Design the motor pinion for a robot's turning axis.

Datum is the motor's mounting face. The shaft is 35 mm in diameter with a key 10 mm wide and 64 mm long. Its shoulder is 5 mm and its end 79 mm from the face, and the end has an M8 thread.

The pinion drives a wheel of module 3 with 122 teeth, 20° pressure angle, 234 mm away from centre to centre. The wheel's teeth lie between 58 and 83 mm from the face.

Peak torque is 77 N m in both directions, at up to 3,000 rpm, in a closed grease room. The motor goes in with the pinion already on it, through a 114.3 mm hole. Fitters must be able to take the pinion off the shaft again. Quantity: 400 a year.

The centre distance fixes the teeth: 2 × 234 / 3 - 122 = 34. The outside diameter is then 108 mm, which passes the 114.3 mm hole.

The teeth are 29 mm wide and stand 2 mm past the wheel on each side, so small errors in depth cost no contact. They sit at the far end of a 56 mm hub.

The tooth force is 77 / 0.051 = 1.5 kN. With allowances for shock and uneven contact I estimate 570 MPa on the flanks. Tempered 42CrMo4 bears about 750, so I leave out hardening and the distortion it brings. The blank is turned, the keyway broached and the bore ground. The teeth are hobbed last, true to that bore.

The key carries 4.4 kN at about 23 MPa. The pinion is 80 mm long and ends 6 mm beyond the shaft, so an end screw can clamp it against the shoulder.

The model, in build123d:

```python
"""J1 pinion. z = 0 is its toothed end, 85 mm from the motor's mounting face; z runs toward the motor."""

import math
from collections import namedtuple
from build123d import *

PITCH = {3: 0.5, 4: 0.7, 5: 0.8, 6: 1, 8: 1.25, 10: 1.5, 12: 1.75, 16: 2, 20: 2.5}
Motor = namedtuple("Motor", "square pilot circle bolt shaft shaft_length key body cap")
Gear = namedtuple("Gear", "module teeth width")


def polar(length, angle, start=(0, 0)):
    return start[0] + length * math.cos(math.radians(angle)), start[1] + length * math.sin(math.radians(angle))


MAIN_MOTOR = Motor(174, 114.3, 200, 12, 35, 79, 10, 260, 30)
WAIST_PINION = Gear(3, 34, 29)
BACKLASH = 0.15
WAIST_PINION_LENGTH = 80
WAIST_PINION_PROFILE = [(35, 0, 0.5), (108, 0), (108, 29), (56, 29), (56, WAIST_PINION_LENGTH, 1), (35, WAIST_PINION_LENGTH, 0.5)]
KEY_RISE = 3.3
CUT = Mode.SUBTRACT


def outline(corners):
    """The face inside a polygon whose corners are rounded."""
    points, ends = [Vector(*c[:2]) for c in corners], []
    for k, corner in enumerate(corners):
        p, radius = points[k], corner[2] if len(corner) > 2 else 0
        a, b = (points[k - 1] - p).normalized(), (points[(k + 1) % len(points)] - p).normalized()
        half = math.acos(max(-1, a.dot(b))) / 2
        ends.append((p + a * (radius / math.tan(half)), p + (a + b).normalized() * (radius / math.sin(half) - radius), p + b * (radius / math.tan(half))) if radius else (p,))
    edges = []
    for k, end in enumerate(ends):
        edges += [Edge.make_three_point_arc(*end)] if len(end) > 1 else []
        edges.append(Edge.make_line(end[-1], ends[(k + 1) % len(ends)][0]))
    face = Face(Wire(edges))
    return face if face.normal_at().Z > 0 else outline(corners[::-1])


def oblong(x0, y0, x1, y1, radius=0):
    return [(x0, y0, radius), (x1, y0, radius), (x1, y1, radius), (x0, y1, radius)]


def chamfered(profile):
    """A turned profile as points (radius, z), with its chamfers."""
    points, out = [Vector(c[0] / 2, c[1]) for c in profile], []
    for k, corner in enumerate(profile):
        p = points[k]
        out += [p + (points[(k + way) % len(points)] - p).normalized() * corner[2] for way in (-1, 1)] if len(corner) > 2 else [p]
    return [(p.X, p.Y) for p in out]


def turn(profile, at=(0, 0), on=Plane.XY, mode=Mode.ADD):
    add(on * Pos(*at) * Solid.revolve(Plane.XZ * outline(chamfered(profile)), 360, Axis.Z), mode=mode)


def prism(corners, z0, z1, on=Plane.XY, mode=Mode.ADD):
    extrude(on.offset(z0) * outline(corners), z1 - z0, dir=on.z_dir, mode=mode)


def drill_size(hole):
    """The drill for a hole, and the depth of its full diameter."""
    if hole.kind == "tap":
        return round(hole.d - PITCH[hole.d], 2), hole.depth + (0 if hole.through else 3 * PITCH[hole.d])
    if hole.kind == "ream":
        return hole.d - 0.25, hole.depth + (0 if hole.through else 0.5)
    return hole.d, hole.depth


def drill(holes):
    tools = []
    for h in holes:
        d, depth = drill_size(h)
        mouth = [(h.sink, 0.5), (h.sink, 0), (h.d, (h.d - h.sink) / 2)] if h.sink else [(h.d, 0.5)]
        shoulder = [(h.d, -h.depth), (d, -h.depth)] if d < h.d else []
        end = [(h.d, -h.depth - 0.5), (0, -h.depth - 0.5)] if h.through else [*shoulder, (d, -depth), (0, -depth - 0.3 * d)]
        tools.append(Plane(h.at, z_dir=h.out) * Solid.revolve(Plane.XZ * outline(chamfered([(0, 0.5), *mouth, *end])), 360, Axis.Z))
    if tools:
        add(tools, mode=CUT)


def cut_teeth(gear):
    """Involute tooth gaps, 20 degrees, from z = 0; a tooth stands on +x."""
    pitch = gear.module * gear.teeth / 2
    base, root, tip = pitch * math.cos(math.radians(20)), pitch - 1.25 * gear.module, pitch + 1.1 * gear.module

    def half_gap(r):
        involute = [math.tan(a) - a for a in (math.acos(min(1, base / r)), math.radians(20))]
        return math.degrees((math.pi * gear.module / 4 + BACKLASH / 2) / pitch + involute[0] - involute[1])

    flanks = [[polar(r, side * half_gap(r)) for r in (root, pitch, tip)] for side in (-1, 1)]
    gap = Face(Wire([*(Edge.make_three_point_arc(*f) for f in flanks), *(Edge.make_line(flanks[0][k], flanks[1][k]) for k in (0, 2))]))
    tool = Solid.extrude(Pos(0, 0, -1) * gap, (0, 0, gear.width + 2))
    add([Rot(0, 0, 360 * (k + 0.5) / gear.teeth) * tool for k in range(gear.teeth)], mode=CUT)


profile = WAIST_PINION_PROFILE
gear = WAIST_PINION
holes = ()
motor = MAIN_MOTOR

with BuildPart() as piece:
    turn(profile)
    cut_teeth(gear)
    drill(holes)
    if motor:  # keyway to DIN 6885
        prism(oblong(0, -motor.key / 2, motor.shaft / 2 + KEY_RISE, motor.key / 2), -1, 100, mode=CUT)

result = piece.part
```
